- Closes the rod end of a 35 mm air cylinder, guides the rod and holds one end of a spring.
- All heights are from the face that lies on the cylinder's end, positive toward the piston.
- Housing: 34 mm seat, 5.6 mm deep; below the face, a 14.4 mm hole 2.6 mm deep, with a 14 x 1.5 O-ring around its mouth, in a recess 18 mm wide and 1.15 mm deep.
- Rod: 9.97 mm, ground steel, 10 mm of stroke at up to 0.5 m/s; 10 x 2 O-ring.
- Spring: 22 mm inside, 28 mm outside, up to 28.8 mm with swelling and tolerance; its end stands at 1.2 mm.
- Piston: a hub 16 mm outside and 10 mm inside stops at 7 mm.
- Loads: 8 bar, 323 N of spring, and an estimated 1.4 kN sideways from the rod when one jaw grips alone.
- 1,000 a year.

The rod slides under side load, so the gland itself is the bearing: phosphor bronze, turned. Press seat, bore and seal groove are cut in one chucking, which keeps them true to each other.

It is a cup. The 34.03 mm rim presses 5.4 mm deep into the 34 mm seat, and the spring holds it down. The 29 mm well gives the spring room to swell.

In the middle a 17 mm boss rises to 7 mm and stops the piston. A 14 mm hub reaches 2.1 mm the other way and carries the O-ring that seals against the housing. Together they make a bore 9.1 mm long. Without the seal groove and chamfers 5.8 mm bears, so 1.4 kN gives 1,400 / (10 x 5.8) = 24 MPa.

CAD program (FreeCAD, mm):

```python
"""Rod gland."""

import FreeCAD as App
import Part
from FreeCAD import Vector

LEAD = 0.3  # chamfer at mouths and edges
RING_GROOVE = {1.5: (1.2, 2), 1.78: (1.55, 2.2), 2: (1.7, 2.7)}  # seal's cord: depth and width of its groove
GLAND_SEAT = 34
GLAND_SEAL = (14, 1.5)
ROD = 10
GLAND_D, GLAND_RIM, GLAND_FLOOR = GLAND_SEAT + 0.03, 5.4, 1.2
GLAND_HUB_D, GLAND_HUB_LENGTH, GLAND_BOSS_D, GLAND_HEIGHT = GLAND_SEAL[0], 2.1, 17, 7
ROD_SEAL, ROD_SEAL_Z = (ROD, 2), 4.3
SPRING_POCKET_D = 29


def ring_groove(d, seal, z):
    """The groove for a ring that seals on diameter d, centred at z."""
    return groove(d, *RING_GROOVE[seal[1]], z)


def groove(d, depth, width, z):
    return Part.makeCylinder(d / 2 + depth, width, Vector(0, 0, z - width / 2))


hub, boss, well, rim = GLAND_HUB_D / 2, GLAND_BOSS_D / 2, SPRING_POCKET_D / 2, GLAND_D / 2
bore = ROD / 2
points = [
    (bore, -GLAND_HUB_LENGTH + LEAD), (bore + LEAD, -GLAND_HUB_LENGTH),
    (hub - LEAD, -GLAND_HUB_LENGTH), (hub, -GLAND_HUB_LENGTH + LEAD),
    (hub, 0),
    (rim - LEAD, 0), (rim, LEAD),
    (rim, GLAND_RIM - LEAD), (rim - LEAD, GLAND_RIM),
    (well + LEAD, GLAND_RIM), (well, GLAND_RIM - LEAD),
    (well, GLAND_FLOOR), (boss, GLAND_FLOOR),
    (boss, GLAND_HEIGHT - LEAD), (boss - LEAD, GLAND_HEIGHT),
    (bore + LEAD, GLAND_HEIGHT), (bore, GLAND_HEIGHT - LEAD),
]
section = Part.Face(Part.makePolygon([Vector(x, 0, z) for x, z in points + points[:1]]))
gland = section.revolve(Vector(0, 0, 0), Vector(0, 0, 1), 360)
gland = gland.cut(ring_groove(ROD, ROD_SEAL, ROD_SEAL_Z))

result = gland
Part.show(result)
```
